The forks of a stacker hang on two horizontal hook bars, each 800 long, 100 high and 20 thick. Each needs a second bar behind it that stiffens it and joins it to the carriage.
- Two carriage side plates support the pair, 250 from the middle on each side.
- A fork can hang anywhere from 140 to 350 from the middle, and pushes or pulls the bar fore and aft with 12 kN.
- The forks' hooks reach behind the lip, so the first 28 mm from the lipped edge must stay free.
- A load backrest is bolted to both ends with M12.
- Under the lower bar hang two sensors, 45 each side of the middle, each on two M5 screws 44 apart. They are 20 deep and must clear a 6 mm weld on the hook bar's back.

With two in each truck, 240 a year. One version for top and bottom is preferred.

The worst place for a fork is 140 from the middle, 110 inside the side plate. There 12 kN bends the bar with 1.3 kN m. A flat bar of 80 x 25 has a section modulus of 8,333 mm³, so it would see about 160 N/mm² even without the hook bar's help. S355 bears that easily.

Flat bar comes in this section, so the work is sawing to 800, drilling and tapping. Set 28 from the lip, a height of 80 ends 8 past the hook bar's other edge, and that ledge carries a fillet weld.

Each end has an M12 thread, 28 deep, for the backrest. In 25 mm of thickness it keeps 6.5 on both sides.

The four M5 threads for the sensors lie 5 off the middle, away from the hook bar, which keeps the sensors clear of the weld. Both bars get them: the upper one doesn't use them, but there is only one part to stock. It too must be welded on with them away from its hook bar, or the 6 mm weld runs 1 into them.

The part in CadQuery (millimetres):

```python
"""Backing bar, with its origin in the middle. The lower one is drawn upside down: the sensors' threads look up, and the hook bar lies toward -y."""

import math
import cadquery as cq

BAR_L = 800
BACKING_T = 25
BACKING_H = 80
PHOTOCELL_X = 45
PHOTOCELL_AHEAD = 5  # from this bar's middle, away from the hook bar, so that the sensors clear the weld
SENSOR_SCREWS = 44
SIDES = (-1, 1)
PITCH = {3: 0.5, 4: 0.7, 5: 0.8, 6: 1, 8: 1.25, 10: 1.5, 12: 1.75, 16: 2, 20: 2.5}


def tan(angle):
    return math.tan(math.radians(angle))


def tap(d, depth):
    """Blind threads, with the core hole three pitches deeper."""
    core = round(d - PITCH[d], 1)
    core_depth = depth + 3 * PITCH[d]
    return (
        cq.Workplane("XZ")
        .polyline([
            (0, 0),
            (d / 2, 0),
            (d / 2, -depth),
            (core / 2, -depth),
            (core / 2, -core_depth),
            (0, -core_depth - core / 2 / tan(59)),
        ])
        .close()
        .revolve(360, (0, 0, 0), (0, 1, 0))
    )


def pair(x, apart):
    return [x - apart / 2, x + apart / 2]


bar = cq.Workplane("XY").box(BAR_L, BACKING_T, BACKING_H)
for side in SIDES:
    for x in pair(side * PHOTOCELL_X, SENSOR_SCREWS):
        bar = bar.cut(tap(5, 14).translate((x, PHOTOCELL_AHEAD, BACKING_H / 2)))
for side in SIDES:
    bar = bar.cut(tap(12, 28).rotate((0, 0, 0), (0, 1, 0), side * 90).translate((side * BAR_L / 2, 0, 0)))

result = bar
```
